This gear drives a toy quadcopter's rotor at 6,100 rpm with 6.8 mN m, 12 mN m at peak, and also passes the rotor's 0.55 N of lift upward to a bronze bush. Measured down the rotor's axis from that bush's 3.8 mm flange, a 12-tooth nylon pinion of module 0.3 (20 degrees, profile shift +0.3) occupies 1.8 to 4.8 mm, on an axis 13.5 mm away. The 1.5 mm steel shaft, knurled at its end, stops 5.7 mm down, and 0.25 mm of float is wanted at the flange. Below is a floor with an open window 19.8 mm wide; it lies 6.5 to 7.4 mm down at the axis, and leans 4.5 degrees to the gear. The reduction is 6.5 to 1; 200,000 are needed a year.

A ratio of 6.5 with 12 teeth gives 78, and the 13.5 mm centres then call for a profile shift of -0.3. I choose acetal: it runs well on both nylon and bronze and hardly swells in damp air. The peak tooth load is 12 / 11.7 = 1.0 N on a 2 mm face.

The 0.08 mm of backlash comes off these teeth, so the small pinion keeps its own at full thickness. Long teeth stay in mesh if the centres come out slightly wide. The disc is only 0.9 mm thick, with six 3.8 mm holes to save weight, inside a rim about as thick.

The hub takes the shaft in a 1.45 mm bore, 5.45 mm deep. The bore is blind, so pressing it home on the shaft's end sets the float. Its upper end, 3.1 mm across, is the thrust face. The lower end reaches down into the window.

The part in CadQuery (millimetres):

```python
"""Spur wheel. z runs up the rotor's axis, and the face of the bush's flange lies at z = -3.7."""

import math
import cadquery as cq

WALL = 0.9
MODULE = 0.3
WHEEL_TEETH = 78
SHIFT = 0.3
BACKLASH = 0.08
ADDENDUM, DEDENDUM = 1.08, 1.4  # long teeth stay in mesh when the centres are 0.2 wide
WHEEL_Z, WHEEL_FACE, WHEEL_RIM = -8.2, 2, 20.4
WHEEL_HOLE, WHEEL_HOLE_CIRCLE, WHEEL_HUB, HUB_BOTTOM, HUB_DIMPLE = 3.8, 13.4, 4.4, -10.7, (2.2, 0.3)
SHAFT_Z = -9.4
SHAFT_SEAT = 1.45
BUSH = 2.8
BUSH_FLANGE_T = 0.6
TUBE_BOTTOM = -3.1
END_FLOAT = 0.25  # between hub and flange, when the wheel is pressed home on the shaft's end
HUB_TOP = TUBE_BOTTOM - BUSH_FLANGE_T - END_FLOAT


def lean(length, angle):
    return length * math.tan(math.radians(angle))


def taper(d, start, end, angle):
    """A round boss, post or well that is d across at start and widens toward end."""
    length = abs(end - start)
    return cq.Solid.makeCone(
        d / 2, d / 2 + lean(length, angle), length, cq.Vector(0, 0, start), cq.Vector(0, 0, end - start)
    )


def teeth(count, shift, backlash=0.0):
    """An involute wheel of 20 degrees, with a tooth on +x."""
    pressure, pitch = math.radians(20), MODULE * count / 2
    base, tip, root = pitch * math.cos(pressure), pitch + MODULE * (ADDENDUM + shift), pitch - MODULE * (DEDENDUM - shift)
    half = (MODULE * (math.pi / 2 + 2 * shift * math.tan(pressure)) - backlash) / (2 * pitch) + math.tan(pressure) - pressure
    roll = lambda r: math.acos(min(base / r, 1))
    flank = [(r, half - math.tan(roll(r)) + roll(r)) for r in (root, (root + tip) / 2, tip)]
    wheel = cq.Workplane("XY", origin=(0, 0, WHEEL_Z))
    for k in range(count):
        at = lambda r, turn, k=k: (r * math.cos(turn + 2 * math.pi * k / count), r * math.sin(turn + 2 * math.pi * k / count))
        rise = [at(r, -turn) for r, turn in flank]
        fall = [at(r, turn) for r, turn in reversed(flank)]
        wheel = wheel.lineTo(*rise[0]) if k else wheel.moveTo(*rise[0])
        wheel = wheel.threePointArc(rise[1], rise[2]).lineTo(*fall[0]).threePointArc(fall[1], fall[2])
    return wheel.close()


def bore(d, mouth, end, lead=0.3):
    """A straight bore from its mouth to its end, with a lead-in."""
    return (
        cq.Workplane("XY", origin=(0, 0, mouth))
        .circle(d / 2)
        .extrude(end - mouth)
        .union(cq.Solid.makeCone(d / 2 + lead, d / 2, lead, cq.Vector(0, 0, mouth), cq.Vector(0, 0, end - mouth)))
    )


wheel = (
    teeth(WHEEL_TEETH, -SHIFT, BACKLASH)
    .extrude(WHEEL_FACE)
    .cut(taper(WHEEL_RIM, WHEEL_Z + WALL, WHEEL_Z + WHEEL_FACE, 3))
    .union(taper(WHEEL_HUB, HUB_BOTTOM, WHEEL_Z + WALL / 2, 2))
    .union(taper(BUSH + 0.3, HUB_TOP, WHEEL_Z + WALL / 2, 2))
)
wheel = wheel.edges("<Z").fillet(0.5)
wheel = wheel.edges("%CIRCLE").filter(lambda e: abs(e.Center().z - (WHEEL_Z + WALL)) < 0.01).fillet(0.3)

holes = (
    cq.Workplane("XY", origin=(0, 0, HUB_BOTTOM))
    .polarArray(WHEEL_HOLE_CIRCLE / 2, 0, 360, 6)
    .circle(WHEEL_HOLE / 2)
    .extrude(-HUB_BOTTOM)
)
dimple = cq.Workplane("XY", origin=(0, 0, HUB_BOTTOM)).circle(HUB_DIMPLE[0] / 2).extrude(HUB_DIMPLE[1])

result = wheel.cut(holes).cut(bore(SHAFT_SEAT, HUB_TOP, SHAFT_Z)).cut(dimple)
```
